Grippers and welding torches mount on this part at the end of a robot's wrist, and are changed often.

- Tool side to ISO 9409-1-40-4-M6: 50 h8 rim, 25 H7 recess, four M6 on a 40 mm circle at 45°, and a 6 H7 dowel hole on the same circle at 0°. A tool's collar may use the full 6 mm height of the rim.
- The tool face lies 12.5 mm in front of the hub that carries the part.
- Hub: 66 mm diameter, with a 50 H7 recess 2.5 mm deep and six M3 threads, 8 mm deep, on a 58 mm circle from 0°.
- Screw heads in the hub fill a 36.5 mm circle and stand 0.25 mm above its face. A 4 mm dowel at radius 16.5 mm, 90°, stands 5.5 mm above it.
- Peak torque 33 N m, bending 34 N m.
- Coolant, weld spatter, bare seats.
- 400 a year.

Tools are centred on bare metal here, so the flange has to resist both rust and wear from frequent changes. I turn it from 303 stainless in two chuckings, then drill, ream and tap it, and tumble off the burrs.

The standard fixes the front. The screws to the hub have to stay out of a tool collar's way, so I place them in the 66 mm shoulder and sink them 3.4 mm. Their 3 mm heads lie below the shoulder, and the whole 6 mm of rim stays free.

At the back, a spigot of 49.96 mm, 2 mm long, centres the flange in the hub. A hollow of 38 mm, reaching 0.5 mm past the seat, clears the hub's screw heads by 0.25 mm. The 25 mm recess is 8 mm deep, which leaves a 4 mm floor above the hollow.

The M6 threads are 7 mm deep and blind, so coolant cannot pass. A reamed 4 mm hole takes the hub's dowel and sets the angle.

The part in build123d (millimetres):

```python
"""Tool flange."""

import math
from typing import NamedTuple
from build123d import *

FLANGE_X = 100  # wrist centre to the tool face
STOCK = 3  # on the machined faces of castings
LEAD_IN = 0.5  # chamfer at the mouth of a seat
PITCH = {3: 0.5, 4: 0.7, 5: 0.8, 6: 1, 8: 1.25, 10: 1.5, 12: 1.75}
TAP_DRILL = {3: 2.5, 4: 3.3, 5: 4.2, 6: 5, 8: 6.8, 10: 8.5, 12: 10.2}
CLEAR = {3: 3.4, 4: 4.5, 5: 5.5, 6: 6.6, 8: 9, 10: 11, 12: 13.5}
DRILL_POINT, JIG_POINT = 140, 118  # on the machining centre and on the drill press
FLIP = Rot(180, 0, 0)
WAYS = {"+X": (1, 0, 0), "-X": (-1, 0, 0), "+Y": (0, 1, 0), "-Y": (0, -1, 0), "+Z": (0, 0, 1), "-Z": (0, 0, -1)}


def facing(way, x=0, y=0, z=0):
    """The plane through x, y, z that looks that way. Its own x is the piece's X, or Y where it looks along X."""
    return Plane(origin=(x, y, z), x_dir=(0, 1, 0) if "X" in way else (1, 0, 0), z_dir=WAYS[way])


def polar(radius, angle, about=(0, 0)):
    return about[0] + radius * math.cos(math.radians(angle)), about[1] + radius * math.sin(math.radians(angle))


def ring(circle, count, start=0):
    return [polar(circle / 2, start + k * 360 / count) for k in range(count)]


def rise(run, angle):
    return run * math.tan(math.radians(angle))


class Holes(NamedTuple):
    """A set of like holes that enter a plane. kind: "drilled", "tapped" or "reamed". sink: diameter and depth of a counterbore."""
    plane: Plane
    points: list
    d: float
    depth: float
    kind: str = "drilled"
    through: bool = False
    sink: tuple = None
    pitch: float = None
    point: float = DRILL_POINT

    @property
    def lead(self):
        return self.pitch or PITCH[self.d]

    @property
    def drill(self):
        if self.kind == "tapped":
            return self.d - self.pitch if self.pitch else TAP_DRILL[self.d]
        return self.d - 0.2 if self.kind == "reamed" else self.d

    @property
    def drill_depth(self):
        if self.through or self.kind == "drilled":
            return self.depth
        return self.depth + (3 * self.lead if self.kind == "tapped" else 0.5 if self.point == JIG_POINT else 1.5)

    def places(self, lift=0):
        """Where a screw's head bears in each hole."""
        return [self.plane.location * Pos(x, y, lift - (self.sink[1] if self.sink else 0)) for x, y in self.points]

    def exits(self):
        """The same for screws that go in from the far end."""
        return [self.plane.location * Pos(x, y, -self.depth) * FLIP for x, y in self.points]


def turned(profile):
    """The half section (radius, z) of a round piece, to be revolved about Z. A third number is a chamfer on that corner."""
    points = []
    for before, corner, after in zip(profile[-1:] + profile[:-1], profile, profile[1:] + profile[:1]):
        here = Vector(corner[:2])
        points += [here + (Vector(other[:2]) - here).normalized() * corner[2] for other in (before, after)] if len(corner) > 2 else [here]
    return Face(Wire.make_polygon([(p.X, 0, p.Y) for p in points]))


def drill(*sets):
    """Cuts sets of holes in the part being built. A blind hole ends in the drill's point."""
    for holes in sets:
        r, core, deep = holes.d / 2, holes.drill / 2, holes.drill_depth
        top, sunk = (holes.sink[0] / 2, holes.sink[1]) if holes.sink else (r, 0)
        wall = [(top, 0), (top, -sunk), (r, -sunk)] if holes.sink else [(r, 0)]
        if holes.through:
            foot = [(r, -deep), (0, -deep)]
        else:
            foot = [(r, -holes.depth), (core, -holes.depth)] * (core < r) + [(core, -deep), (0, -deep - rise(core, 90 - holes.point / 2))]
        tool = Solid.revolve(turned([(0, 0), *wall, *foot]), 360, Axis.Z)
        add([holes.plane.location * Pos(x, y) * tool for x, y in holes.points], mode=Mode.SUBTRACT)


def skim(plane, width, height=None, radius=0, at=(0, 0), up=2 * STOCK):
    """Faces the part being built down to a plane, within a circle or a rounded rectangle."""
    with BuildSketch(plane) as patch:
        with Locations(at):
            if height is None:
                Circle(width / 2)
            elif radius:
                RectangleRounded(width, height, radius)
            else:
                Rectangle(width, height)
    extrude(patch.sketch, amount=up, mode=Mode.SUBTRACT)


class StrainWave(NamedTuple):
    """A strain wave reducer with a crossed roller output bearing."""
    name: str
    grams: int
    ratio: int
    flange: tuple  # diameter, thickness
    body: float
    depth: float  # of the body, or of the pilot ring, behind the flange
    output: tuple  # diameter, height of its face
    case_screws: tuple  # circle, count, thread
    output_screws: tuple  # circle, count, thread
    shaft: tuple  # diameter and z of its end; bore
    dowel: tuple  # radius, angle
    seal: tuple  # outside and width of the lip seal on the output


WRIST_UNIT = StrainWave("strain wave reducer, sealed flat unit 17 with input shaft, 50 to 1, 16 N m, IP67", 580, 50, (79, 6), 63, 2.5, (44, 27), (71, 6, 4), (27, 6, 5), (8, -21, 0), (16.5, 90), (56, 4))
NOSE_X = 54


def seen_from_behind(points):
    return [(x, -y) for x, y in points]


FLANGE_DOWEL = (4, 18)
J6_OUTPUT_X = NOSE_X + WRIST_UNIT.output[1]
HUB_D, HUB_SKIRT, HUB_WEB, HUB_HEIGHT, HUB_RECESS = 66, 1.5, 4, 6.5, 50  # the hub stands on the reducer's own screw circle, and the flange covers its screws
TOOL_X, TOOL_SPIGOT, TOOL_SPIGOT_D = J6_OUTPUT_X + HUB_HEIGHT, 2, HUB_RECESS - 0.04  # f7 in H7
TOOL_HOLLOW, TOOL_HOLLOW_D = facing("-Z", z=0.5), 38  # in the spigot, over the heads of the hub's screws
TOOL_HEIGHT, TOOL_RIM, TOOL_RECESS, TOOL_CIRCLE = FLANGE_X - TOOL_X, (50, 6), (25, 8), 40
HUB_HOLES = Holes(Plane.XY.offset(HUB_WEB), ring(*WRIST_UNIT.output_screws[:2]), CLEAR[5], HUB_WEB, through=True)
HUB_DOWEL_HOLE = Holes(HUB_HOLES.plane, [polar(*WRIST_UNIT.dowel)], FLANGE_DOWEL[0], HUB_WEB, "reamed", True)  # one dowel clocks the reducer, the hub and the flange
HUB_TAPS = Holes(Plane.XY.offset(HUB_HEIGHT), ring(58, 6), 3, HUB_HEIGHT + HUB_SKIRT, "tapped", True)
TOOL_TAPS = Holes(Plane.XY.offset(TOOL_HEIGHT), ring(TOOL_CIRCLE, 4, 45), 6, 7, "tapped")
TOOL_DOWEL_HOLE = Holes(TOOL_TAPS.plane, [polar(TOOL_CIRCLE / 2, 0)], 6, 7, "reamed")
TOOL_HOLES = Holes(Plane.XY.offset(TOOL_HEIGHT - TOOL_RIM[1]), HUB_TAPS.points, CLEAR[3], TOOL_HEIGHT - TOOL_RIM[1], through=True, sink=(6, 3.4))  # the heads lie below the shoulder, and leave the whole rim free for a tool's collar
TOOL_CLOCK_HOLE = Holes(TOOL_HOLLOW, seen_from_behind(HUB_DOWEL_HOLE.points), FLANGE_DOWEL[0], 5.5, "reamed")
TOOL_PROFILE = [(0, -TOOL_SPIGOT), (TOOL_SPIGOT_D / 2, -TOOL_SPIGOT, 0.3), (TOOL_SPIGOT_D / 2, 0), (HUB_D / 2, 0, 0.3), (HUB_D / 2, TOOL_HEIGHT - TOOL_RIM[1], 0.5), (TOOL_RIM[0] / 2, TOOL_HEIGHT - TOOL_RIM[1]),
                (TOOL_RIM[0] / 2, TOOL_HEIGHT, LEAD_IN), (TOOL_RECESS[0] / 2, TOOL_HEIGHT, LEAD_IN), (TOOL_RECESS[0] / 2, TOOL_HEIGHT - TOOL_RECESS[1]), (0, TOOL_HEIGHT - TOOL_RECESS[1])]


def lift(z):
    return Pos(0, 0, z)


with BuildPart() as flange:
    revolve(turned(TOOL_PROFILE), Axis.Z)
    skim(TOOL_HOLLOW, TOOL_HOLLOW_D)
    drill(TOOL_TAPS, TOOL_DOWEL_HOLE, TOOL_HOLES, TOOL_CLOCK_HOLE)

result = flange.part
```
